Motor controllers in a sealed housing shed their heat through their flat backs into an aluminium cold plate. Something must fill the gap between the two.
- The back is 45 x 45 mm and flat; all parts stand on the other side.
- Four bosses on the cold plate, 5.5 mm across on a 30.5 mm square, hold it 0.8 mm off.
- Each controller passes 28 A at 24 V and loses about 1 % of that.
- No more than 2 K may be lost across the gap.
- It must stay inside the board's outline and come off cleanly for repair.
- 60 a year.

The loss is 28 x 24 x 0.01 = 6.7 W. Paste would run out of a 0.8 mm gap and make a mess at each repair. A soft, heat-conducting silicone sheet fills it and takes up what the two faces lack in flatness.

I take 1 mm sheet. The bosses then squeeze it by 20 %, which keeps it in contact without bending the board. At 3 W/m K and 1,120 mm² the drop is 6.7 x 0.0008 / (3 x 0.00112) = 1.6 K, under the 2 K allowed.

The pad is a cross, 38 mm over all with arms 20 mm wide. It lies between the bosses and needs no holes, so they don't pinch it; a trapped edge would hold the board off its seats. The outline is laser-cut, so no die is needed.

A 44 mm square with holes for the bosses would lose only 1 K, but it would not stay inside the board once it is squeezed. Silicone keeps its volume: at 0.8 mm the square's 1,820 mm² need 1,820 / 0.8 = 2,270 mm², and the board has only about 1,920 round the bosses, so nearly 2 mm would swell out all round. The cross's 1,120 mm² swell to 1,400, about 2 mm at each edge; 3.5 mm is free at the arms' ends and 2.5 mm beside the bosses.

The model, in OpenSCAD:

```openscad
// Gap pad. Heat-conducting silicone sheet, 3 W/m K.

$fn = 96;

gap_pad = [38, 20];  // a cross between the bosses: length over all, width of its arms; squeezed, it swells about 2 at each edge
gap_pad_t = 1;

linear_extrude(gap_pad_t) {
    square(gap_pad, center = true);
    square([gap_pad.y, gap_pad.x], center = true);
}
```
